A toothed shaft guides one finger of a gripper and ties its travel to the other's through a pinion. Distances are from the finger's inner face, positive toward the body.
- Pinion: module 1, 18 teeth, 20 degrees, 6 mm face, its axis 11.3 mm from the shaft's. It stands at 34 mm when shut, 49 mm when open.
- Bushes: 8 mm bore, at 8 to 14 and 54 to 60 mm when shut, 15 mm further when open. The shaft is slid in through them.
- Wipers: the nearest lip comes to 5.5 mm, the farthest to 77.5 mm.
- Finger: a washer of 6.1 mm bore at 0 to -1.4 mm; a spring washer and M6 lock nut from -5.5 to -12.5 mm. The nut takes 3.5 N m above running torque while the teeth stay square to the pinion.
- Loads: 90 N at the teeth, 3.3 N m bending at the finger.
- Dusty, -10 to 60 °C; 10,000 a year.

No tooth gap may enter a bush, and the bushes leave only 29 to 54 mm free at all times. Eight gaps at 3.14 mm pitch fill 24.3 mm of that, centred at 41.5 mm.

The shaft must pass its bushes, so the teeth are cut into the round instead of standing on it. Their pitch line lies 2.3 mm from the axis and the tips 3.3 mm, on a shallow flat. Under the gaps 5 mm of shaft remains.

I turn it from stainless 303 bar, which resists rust, then mill, tooth and grind it to 7.97 mm. At 82 mm from the shoulder it stays 4.5 mm beyond the farthest lip.

An M6 stud of 15 mm carries the finger. Two flats, 7 mm apart, lie parallel to the teeth: a fork on them takes the nut's torque and keeps the teeth square. Their ramps end before the nearest lip.

CAD program (build123d, mm):

```python
"""Rack. The teeth point to +y and lie inside the shaft's diameter, so that it passes through its bushes."""

from math import pi, radians, tan
from build123d import *

CLOSED_GAP = 68
TRAVEL = 15  # of each finger
RACK_Y = 11.3
LEAD = 0.3  # lead-in chamfers
SEAL_LEAD_ANGLE = 30  # lead-ins that a seal passes
SHAFT_NOMINAL, SHAFT_D, SHAFT_L, SHAFT_CHAMFER = 8, 7.97, 82, 0.4  # 8 f8; length from the shoulder to the free end
STUD_D = 6
STUD_L = 15
STUD_CHAMFER = 1
SHOULDER_D, UNDERCUT_R = 7.7, 0.5  # the undercut rounds the stud's root and lets the washer lie flat
FLATS_AF, FLATS_L = 7, 4  # hold each shaft against its lock nut; their ramps end short of the dust lips
MODULE = 1
TEETH = 18
PRESSURE_ANGLE = 20
ROOT_R = 0.3
RACK_GAPS, TOOTHED_L = 8, 29.5
FINGER_X = CLOSED_GAP / 2
SHAFT_MIDDLE = -FINGER_X - TRAVEL / 2  # middle rack tooth, from the shaft's shoulder
SEAL_SLOPE = 1 / tan(radians(SEAL_LEAD_ANGLE))
PITCH_R = MODULE * TEETH / 2
TOOTH_PITCH = pi * MODULE
DEDENDUM = 1.25 * MODULE
RACK_PITCH_LINE = RACK_Y - PITCH_R  # from the rack's axis


def half_section(steps, axis=Axis.Z):
    """The sketch to revolve about an axis, through corners given as (diameter, place along the axis)."""
    with BuildSketch(Plane.XZ) as section:
        Polygon(*[(d / 2, at) for d, at in steps], align=None)
    return Plane(axis.position, z_dir=axis.direction).location * section.sketch


def shaft_blank():
    """The shaft before its teeth are cut: shoulder at z = 0, stud toward +z, and spanner flats that end in ramps for the seals."""
    flat, outside = FLATS_AF / 2, SHAFT_NOMINAL / 2 + LEAD
    with BuildPart() as shaft:
        revolve(half_section([
            (0, -SHAFT_L), (SHAFT_D - 2 * SHAFT_CHAMFER, -SHAFT_L), (SHAFT_D, SHAFT_CHAMFER * SEAL_SLOPE - SHAFT_L),
            (SHAFT_D, (SHOULDER_D - SHAFT_D) / 2 * SEAL_SLOPE), (SHOULDER_D, 0), (STUD_D, 0),
            (STUD_D, STUD_L - STUD_CHAMFER), (STUD_D - 2 * STUD_CHAMFER, STUD_L), (0, STUD_L)]), Axis.Z)
        with BuildSketch(Plane.XZ):
            with Locations((STUD_D / 2, UNDERCUT_R)):
                Circle(UNDERCUT_R)
        revolve(axis=Axis.Z, mode=Mode.SUBTRACT)
        with BuildSketch(Plane.YZ):
            Polygon((flat, 0), (flat, -FLATS_L), (outside, -FLATS_L - (outside - flat) * SEAL_SLOPE), (outside, 0), align=None)
            mirror(about=Plane.YZ)
        extrude(amount=SHAFT_D, both=True, mode=Mode.SUBTRACT)
    return shaft.part


with BuildPart() as rack:
    add(shaft_blank())
    with Locations((0, RACK_PITCH_LINE + MODULE, SHAFT_MIDDLE)):
        Box(SHAFT_D, SHAFT_D, TOOTHED_L, align=(Align.CENTER, Align.MIN, Align.CENTER), mode=Mode.SUBTRACT)
    flank = DEDENDUM * tan(radians(PRESSURE_ANGLE))
    root, top = TOOTH_PITCH / 4 - flank, TOOTH_PITCH / 4 + flank
    with BuildSketch(Plane.YZ) as gaps:
        with Locations((RACK_PITCH_LINE, SHAFT_MIDDLE)), GridLocations(0, TOOTH_PITCH, 1, RACK_GAPS):
            Polygon((-DEDENDUM, -root), (DEDENDUM, -top), (DEDENDUM, top), (-DEDENDUM, root), align=None)
        fillet(gaps.vertices().group_by(Axis.X)[0], ROOT_R)
    extrude(amount=SHAFT_D, both=True, mode=Mode.SUBTRACT)

result = rack.part
```
